This is the large gear that turns the crawler's scanning head. It sits on a hollow spindle between two thin ball bearings and also keeps them apart.

Distances run forward from the rear bearing.
- **Bearings:** the front one starts at 20. Their inner rings are 55 mm across, and nothing that turns may touch the outer rings, which begin at 60.8 mm.
- **Spindle:** 50 mm diameter, with a 5 × 5 × 16 round-ended key in the middle, 2 mm proud.
- **Pinion:** steel, 20 teeth of module 1.5, from 3 to 17, with its axis 75 mm away.
- **Housing:** a round room of 126 mm diameter, from 1 to 19.

The torque is 36 N m, 55 at peak, at 3 rpm. The room is greased and sealed. The gear hangs at the robot's front end, so mass matters. Twenty a year.

A 75 mm centre distance with 20 teeth of module 1.5 leaves 80 teeth here. Their tips reach 123 mm, 1.5 mm clear of the housing all round.

At peak the teeth carry 55 / 0.06 = 917 N. Over a 12 mm face that is about 917 / (12 × 1.5 × 0.43) = 120 MPa at the root. 7075 takes that at about a third of steel's weight, and 30 µm of hard anodising protects the slow flanks against the steel pinion. The face runs from 4 to 16 mm, inside the pinion's width by 1 mm at each end.

The hub is 20 mm long, so it spaces the bearings. At 58 mm diameter it bears fully on the inner rings and clears the outer ones. Over the keyway its wall is only 1.7 mm, but the web backs it in the middle.

Ten 19 mm holes lighten the web and leave 7 mm spokes. The gear is turned, drilled, hobbed and broached.

CAD program (build123d, mm):

```python
"""Ring gear."""

import math
from build123d import *

def sin(degrees):
    return math.sin(math.radians(degrees))


def cos(degrees):
    return math.cos(math.radians(degrees))


def both(v):
    return (-v, v)


def ring(radius, count, first=0):
    return [(radius * cos(first + 360 * k / count), radius * sin(first + 360 * k / count)) for k in range(count)]


SPINDLE_BEARING = (50, 65, 7)
GEAR_MODULE = 1.5
BACKLASH = 0.12
RING_TEETH = 80
RING_W = 12
RING_HUB = 20
X, Y, Z = Vector(1, 0, 0), Vector(0, 1, 0), Vector(0, 0, 1)
ADD = Mode.ADD
CUT = Mode.SUBTRACT


def facing(point, way, x_dir=None):
    return Plane(origin=point, z_dir=way, x_dir=x_dir).location


def outline(corners):
    """A face through corners (u, v), or (u, v, radius) where the corner is rounded."""
    spots, ends, edges = [Vector(c[0], c[1]) for c in corners], [], []
    for k, (corner, p) in enumerate(zip(corners, spots)):
        if len(corner) < 3 or not corner[2]:
            ends.append((p, None, p))
            continue
        a, b = (spots[k - 1] - p).normalized(), (spots[(k + 1) % len(spots)] - p).normalized()
        half = math.acos(a.dot(b)) / 2
        run = corner[2] / math.tan(half)
        ends.append((p + a * run, p + (a + b).normalized() * (corner[2] / math.sin(half) - corner[2]), p + b * run))
    for (start, mid, end), following in zip(ends, ends[1:] + ends[:1]):
        if mid is not None:
            edges.append(Edge.make_three_point_arc(start, mid, end))
        if (following[0] - end).length > 1e-6:
            edges.append(Edge.make_line(end, following[0]))
    face = Face(Wire(edges))
    return face if face.normal_at().Z > 0 else -face


def sweep_flat(axis, span, section, mode=ADD):
    """Extrudes a section between two places on an axis; it is drawn in y z, x z or x y."""
    plane = Plane.YZ.offset(span[0]) if axis is X else Plane.XZ.offset(-span[1]) if axis is Y else Plane.XY.offset(span[0])
    with BuildSketch(plane) as sketch:
        add(section)
    extrude(sketch.sketch, amount=span[1] - span[0], dir=plane.z_dir, mode=mode)


def slab(axis, span, corners, mode=ADD):
    sweep_flat(axis, span, outline(corners), mode)


def block(x, y, z, r=0, axis=Z, mode=ADD):
    """A block between limits, with the edges along the axis rounded."""
    span, u, v = (x, y, z) if axis is X else (y, x, z) if axis is Y else (z, x, y)
    slab(axis, span, [(u[0], v[0], r), (u[1], v[0], r), (u[1], v[1], r), (u[0], v[1], r)], mode)


def turned(corners, mode=ADD):
    """Revolves corners (radius, z) about z."""
    with BuildSketch(Plane.XZ) as sketch:
        add(outline(corners))
    revolve(sketch.sketch, Axis.Z, mode=mode)


def stepped(steps, bore=0, edge=0.3):
    """A turned piece from steps (diameter, from, to), with both ends chamfered."""
    side = [p for d, z0, z1 in steps for p in ((d / 2, z0), (d / 2, z1))]
    (r0, z0), (r1, z1) = side[0], side[-1]
    inside = [(bore / 2 + edge, z1), (bore / 2, z1 - edge), (bore / 2, z0 + edge), (bore / 2 + edge, z0)] if bore else [(0, z1), (0, z0)]
    turned([(r0 - edge, z0), (r0, z0 + edge), *side[1:-1], (r1, z1 - edge), (r1 - edge, z1), *inside])


def holes(points, way, profile):
    """Cuts a hole of profile (radius, depth) at each point of the face that looks along way."""
    rim = [(0, 0, 0), *((r, 0, -depth) for r, depth in profile), (0, 0, -profile[-1][1])]
    tool = Solid.revolve(Face(Wire.make_polygon(rim)), 360, Axis.Z)
    with Locations(*[facing(p, way) for p in points]):
        add(tool, mode=CUT)


def drilled(d, points, way, depth):
    holes(points, way, [(d / 2, 0), (d / 2, depth)])


def keyway(bore, width, over, span):
    block((0, bore / 2 + over), both(width / 2), span, mode=CUT)


def flank(module, teeth, radius):
    """Half the angle of an involute tooth at a radius, in radians."""
    involute = lambda a: math.tan(a) - a
    base = module * teeth / 2 * cos(20)
    return (math.pi * module / 2 - BACKLASH) / (module * teeth) + involute(math.radians(20)) - involute(math.acos(min(base / radius, 1)))


def spur_teeth(teeth, span):
    root, tip = GEAR_MODULE * (teeth / 2 - 1.25), GEAR_MODULE * (teeth / 2 + 1)
    low = max(root + 0.3, GEAR_MODULE * teeth / 2 * cos(20))
    edges = []
    for k in range(teeth):
        at = lambda r, side, n=k: Vector(r, 0).rotate(Axis.Z, 360 * n / teeth + side * math.degrees(flank(GEAR_MODULE, teeth, r)))
        mid = (low + tip) / 2
        edges += [Edge.make_line(at(root, -1), at(low, -1)), Edge.make_three_point_arc(at(low, -1), at(mid, -1), at(tip, -1)),
                  Edge.make_three_point_arc(at(tip, -1), at(tip, 0), at(tip, 1)), Edge.make_three_point_arc(at(tip, 1), at(mid, 1), at(low, 1)),
                  Edge.make_line(at(low, 1), at(root, 1)), Edge.make_line(at(root, 1), at(root, -1, k + 1))]
    sweep_flat(Z, span, Face(Wire(edges)))


rim = (RING_HUB - RING_W) / 2
with BuildPart() as gear:
    spur_teeth(RING_TEETH, (rim, rim + RING_W))
    stepped([(58, 0, RING_HUB)])
    drilled(SPINDLE_BEARING[0], [(0, 0, 0)], -Z, RING_HUB)
    drilled(19, [(u, v, rim) for u, v in ring(42.5, 10, 18)], -Z, RING_W)
    keyway(SPINDLE_BEARING[0], 5, 2.3, (0, RING_HUB))

result = gear.part
```
